The type label of a hobby servo sits on a raised pad on top of the case, where the buyer reads it.

- The pad's flat is 10.5 × 16.6 mm; beyond that its edges round off.
- The lowest that a horn can sweep is 0.65 mm above the pad.
- It is handled with greasy fingers, and sees dust and damp.
- It must stay on for the life of the servo, and go on in one movement at the end of the line.
- 100,000 a year.

Self-adhesive PET film needs no separate glue and stands damp and grease better than paper. It is cut on a steel-rule die, which suits a plain outline in this number.

At 9.8 × 15.9 mm it leaves 0.35 mm of the flat free on each side. A steel-rule die cuts to about ±0.2 mm, or 0.1 mm a side, and a locating jig sets the label down to within about 0.2 mm. Together that is 0.3 mm, so the label stays on the flat, but the line needs the jig. A label of 10.4 × 16.4 mm would nearly fill the flat, and could lap 0.25 mm onto the rounded edge, where fingers would lift it. The corners have a radius of 0.5 mm, because a sharp corner is the first to lift. The film is 0.1 mm thick and leaves 0.55 mm under the horn.

CAD program (OpenSCAD, mm):

```openscad
// Label. Self-adhesive film, its print left off.

$fn = 96;

label_l = 9.8;  // 0.35 inside the pad's flat on each side
label_w = 15.9;
label_t = 0.1;
label_r = 0.5;

module rounded_rectangle(l, w, r) {
    offset(r = r)
        square([l - 2 * r, w - 2 * r], center = true);
}

linear_extrude(height = label_t)
    rounded_rectangle(label_l, label_w, label_r);
```
